Between a rover's two folding arms stands a tower made of two side plates; this is the plate next to the body. Heights z are from the pivot, y from the tower's mid-plane, x along the rover.
- At the pivot: a 29 mm bush. The arms below need the plate's inner face at y 37.2.
- At z 47: a flat tie plate lies under it, with M5 threads at x ±17, y 26, and a rod's bracket on top, its foot from y 20 to 32, pulling 1.7 kN.
- Above: an 18 mm thick head block between the plates, M5 at x ±19, z 150.
- A pin with 12 mm rollers, central in x, travels from z 62 to 134 and must be guided.
- At z −71 and −89: M5 screws of a stop shoe, which takes 1,550 N along x at z −80.

The head sees 1,500 N along x at z 168. Two a year.

The plate has to be wide apart at the arms and close at the head, so it is one laser-cut sheet with a step: a lower leg at y 37.2, a shelf at z 47 on the tie plate, and an upright at y 9 against the head block. A flange at the top stiffens its edge. Inside bend radii are 4 mm.

The stop and the shelf decide the material. The stop works on a 24 mm wide tail; where the tail leaves its fillets, 1,550 N × 49 mm = 76 N m gives 300 MPa in 2.66 mm sheet. Ordinary 304 would yield. I take 420 stainless, bend it soft and harden it in a clamping fixture, which also gives the rollers hard edges to run on.

Their slot is 12.3 mm wide and runs from z 141 down through the bend onto the shelf. It splits the upright, 56 mm wide, into two strips of 21.85 mm, 34 mm apart. The actuator's pull shared by two plates brings 750 N × 118 mm = 89 N m down to the shelf, so one strip lifts and the other presses with 2.6 kN. The shelf hardly keeps their feet from turning, so each strip also bends at the slot's top with 375 N × 91 mm = 34 N m; together that makes about 205 MPa.

The shelf has it harder. The lifting strip pulls at y 10.3, but the bracket holds the shelf down only from y 20: 2.6 kN × 9.7 mm = 25 N m bends 21.85 mm of flat sheet to nearly 1,000 MPa. Hardened 420 bears this if it is tempered at about 200 °C, which leaves a yield point near 1,350 MPa; a much softer temper would let the tower lean.

CAD program (build123d, mm):

```python
"""Inner cheek."""

from functools import cache
from build123d import *

SHEET = 2.66
CLEAR = {3: 3.4, 4: 4.5, 5: 5.5, 8: 9}  # clearance holes
TAIL_W, TAIL_L, STOP_ALONG = 24, 86, 80  # arms folded: a shoe on the inner cheek's tail swings between two buffers
SHOE_PITCH = 18
SHOE_SCREW_Z = [i * SHOE_PITCH / 2 - STOP_ALONG for i in (-1, 1)]
TOWER_W, TOWER_STEP, TOWER_TOP, TOWER_GAP, TOWER_FLANGE, CHEEK_BEND = 56, 47, 165, 18, 22, 4
CHEEK_Y = 37.2
CHEEK_BUSH_D = 29
STEP_SCREW_X, STEP_SCREW_Y, HEAD_SCREW_X, HEAD_SCREW_Z = 17, 26, 19, 150
SLIDE_D, SLIDE_TOP, SLIDE_RUN_OUT = 12, 135, 22  # the centring slot


def across(y):
    """The XZ plane at y; what is extruded from it runs toward -y."""
    return Plane.XZ.offset(-y)


@cache
def cheek_leg(tail):
    """The lower leg of a cheek, as far up as its bend."""
    with BuildSketch() as leg:
        Rectangle(TOWER_W, TOWER_STEP - CHEEK_BEND, align=(Align.CENTER, Align.MIN))
        Circle(TOWER_W / 2)
        if tail:
            with Locations((0, -TAIL_L / 2)):
                SlotCenterToCenter(TAIL_L, TAIL_W, rotation=90)
            fillet([v for v in leg.vertices() if -TOWER_W / 2 < v.Y < -TAIL_W / 2], 10)
            with Locations(*[(0, z) for z in SHOE_SCREW_Z]):
                Circle(CLEAR[5] / 2, mode=Mode.SUBTRACT)
        Circle(CHEEK_BUSH_D / 2 + 0.1, mode=Mode.SUBTRACT)
    return leg.sketch


tail = True

mid = SHEET / 2
with BuildPart() as plate:
    with BuildSketch(Plane.YZ):
        with BuildLine() as run:
            FilletPolyline((CHEEK_Y + mid, 0), (CHEEK_Y + mid, TOWER_STEP + mid), (TOWER_GAP / 2 + mid, TOWER_STEP + mid),
                           (TOWER_GAP / 2 + mid, TOWER_TOP - mid), (TOWER_FLANGE, TOWER_TOP - mid), radius=CHEEK_BEND + mid)
        trace(run.line, SHEET)
    extrude(amount=TOWER_W / 2, both=True)
    with Locations((0, CHEEK_Y, 0)):
        Box(TOWER_W, 2 * CHEEK_Y, 2 * (TOWER_STEP - CHEEK_BEND), mode=Mode.SUBTRACT)
    extrude(across(CHEEK_Y) * cheek_leg(tail), amount=SHEET, dir=(0, 1, 0))
    with BuildSketch(across(SLIDE_RUN_OUT - SLIDE_D / 2)):  # the slot runs through the bend and ends on the step
        with Locations((0, (SLIDE_TOP + TOWER_STEP) / 2)):
            SlotCenterToCenter(SLIDE_TOP - TOWER_STEP, SLIDE_D + 0.3, rotation=90)
    extrude(amount=TOWER_GAP, mode=Mode.SUBTRACT)
    with Locations((0, SLIDE_RUN_OUT - SLIDE_D / 2, TOWER_STEP)):
        Cylinder(SLIDE_D / 2 + 0.15, 4 * SHEET, mode=Mode.SUBTRACT)
    with Locations(*[(i * STEP_SCREW_X, STEP_SCREW_Y, TOWER_STEP) for i in (-1, 1)]):
        Cylinder(CLEAR[5] / 2, 4 * SHEET, mode=Mode.SUBTRACT)
    with Locations(*[Location((i * HEAD_SCREW_X, 0, HEAD_SCREW_Z), (90, 0, 0)) for i in (-1, 1)]):
        Hole(CLEAR[5] / 2)

result = plate.part
```
